This shaft couples a servo motor to the sun of a 7:1 gearbox. Heights are from the motor face.

- Motor shaft: plain, 19 diameter, up to 40 long. A ring of 24 bore, at 6 to 22, squeezes this part onto it.
- Oil seal for a 28 shaft, at 29 to 36, pushed on from the motor side.
- Two bearings, 30 bore, 9 wide, from 37.61 and 48.61. Their inner rings face each other, 2 apart, and are up to 35.6 across.
- Sun: 12.025 shank, 14 long, pressed in from the gear side, mouth at 69. The 4 nearest the mouth are a hard straight knurl, which cuts into the socket. From 65.5 on, a plate with a 22 bore turns around it.

It transmits 11.3 N m, three times that in a stop, with 542 N of thrust either way. None may reach the motor. Speed is 3,000 rpm, at most 6,000. Build rate: 1,500 a year.

Thrust is taken at a 34.5 collar, 2 wide, between the bearings: each inner ring stops one direction. The journals are 30.01 for a light press.

The motor bore is 19 and ends at 48, beyond the longest shaft. At the clamp the outside is 23.97, leaving a 2.5 wall. A 1.5 slit right across, up to 25, lets both halves close on the shaft.

The seal must not cross that slit's edges. So the part stays at 25.3 past the slit, then widens over a cone to the 28 track at 29. The lips pass the slit without touching. At 6,000 rpm the track moves at 8.8 m/s, so it is hardened and ground; 42CrMo4 allows this locally.

At the gear end a 20 boss runs inside the 22 bore and leaves a 4 wall round the 12 socket. An 8 hole vents the socket into the motor bore.

The part in CadQuery (millimetres):

```python
"""Short input hub."""

import cadquery as cq

SHORT_HEIGHT = 129.5
LONG_REAR_TOP = 64
LEAD_IN = 0.5
LIGHT_PRESS = 0.01
INPUT_BEARING = (30, 47, 9, 4.76, 18)  # angular contact 71906 at 25 degrees, a pair on each hub
SHIM_T = 0.61  # each shim is picked and lapped to give its bearings 0.01 of preload, and one thickness is drawn
MESH_Z = -42.5  # middle of the planets, from the gearbox's output face, which is SHORT_HEIGHT above the motor face
SPIGOT_L = 5
SPIGOT_ROOM = 0.5
REAR_FLOOR_Z = LONG_REAR_TOP - SPIGOT_L - SPIGOT_ROOM
SHANK_D, SOCKET_DEPTH, SOCKET_BOSS_D, VENT_D = 12, 14, 20, 8  # the vent lets the air out as the shank is pressed in, and the shank then plugs it
SUN_REACH = 18
SHORT_HUB_TOP = SHORT_HEIGHT + MESH_Z - SUN_REACH
MOTOR_SHAFT_D, MOTOR_BORE_END = 19, 48  # G6 bore for a servo's shaft, drawn at its nominal size
HUB_Z, HUB_D = 6, 24
SLIT_W, SLIT_TOP = 1.5, 25
COLLAR_D, COLLAR_T = 34.5, 2
RETAINER_PILOT = 1.5
RETAINER_Z = REAR_FLOOR_Z + SHIM_T
INPUT_BEARING_TOP = RETAINER_Z - RETAINER_PILOT
COLLAR_TOP = INPUT_BEARING_TOP - INPUT_BEARING[2]
INPUT_BEARING_Z = COLLAR_TOP - COLLAR_T - INPUT_BEARING[2]
INPUT_SEAL, INPUT_SEAL_TOP = (28, 40, 7), 36
TRACK_LEAD_D, TRACK_LEAD_Z, TRACK_Z = 25.3, SLIT_TOP + 0.5, INPUT_SEAL_TOP - INPUT_SEAL[2]  # lead-in to DIN 3760, beyond the slit, which the lips pass without touching
CLAMP_D, CLAMP_T, CLAMP_PLAY = 52, 16, 0.03  # with 14 N m on its screw it grips the motor shaft with 75 N m


def chamfered(corners):
    """The (radius, z) points of each corner of a closed outline; a corner is (diameter, z) or (diameter, z, chamfer)."""
    points = [cq.Vector(d / 2, z) for d, z, *_ in corners]
    result = []
    for k, (here, corner) in enumerate(zip(points, corners)):
        ends = [here + (points[n % len(points)] - here).normalized() * corner[2] for n in (k - 1, k + 1)] if corner[2:] else [here]
        result.append([(p.x, p.y) for p in ends])
    return result


def half_section(outside, inside):
    """The outline that a turned piece is revolved from; outside and inside both run from top to bottom."""
    points = [p for corner in chamfered(outside + inside[::-1]) for p in corner]
    return cq.Workplane("XZ").polyline(points).close()


def journal_d(size):
    """A bearing's seat on a shaft, k5."""
    return size[0] + LIGHT_PRESS


def socket(top):
    """The corners of the bore that takes a sun's shank."""
    return [(SHANK_D, top, LEAD_IN), (SHANK_D, top - SOCKET_DEPTH), (VENT_D, top - SOCKET_DEPTH)]


def hub_outline(top):
    journal, collar_z, clamp_top = journal_d(INPUT_BEARING), COLLAR_TOP - COLLAR_T, HUB_Z + CLAMP_T
    outside = [(SOCKET_BOSS_D, top, LEAD_IN), (SOCKET_BOSS_D, INPUT_BEARING_TOP), (journal, INPUT_BEARING_TOP, LEAD_IN), (journal, COLLAR_TOP),
               (COLLAR_D, COLLAR_TOP), (COLLAR_D, collar_z), (journal, collar_z), (journal, INPUT_BEARING_Z, LEAD_IN), (INPUT_SEAL[0], INPUT_BEARING_Z),
               (INPUT_SEAL[0], TRACK_Z), (TRACK_LEAD_D, TRACK_LEAD_Z), (TRACK_LEAD_D, clamp_top), (HUB_D - CLAMP_PLAY, clamp_top), (HUB_D - CLAMP_PLAY, HUB_Z, LEAD_IN)]
    return outside, [*socket(top), (VENT_D, MOTOR_BORE_END), (MOTOR_SHAFT_D, MOTOR_BORE_END), (MOTOR_SHAFT_D, HUB_Z, LEAD_IN)]


top = SHORT_HUB_TOP

slit = cq.Workplane("XY").box(CLAMP_D, SLIT_W, SLIT_TOP, centered=(True, True, False))

result = half_section(*hub_outline(top)).revolve(360, (0, 0, 0), (0, 1, 0)).cut(slit)
```
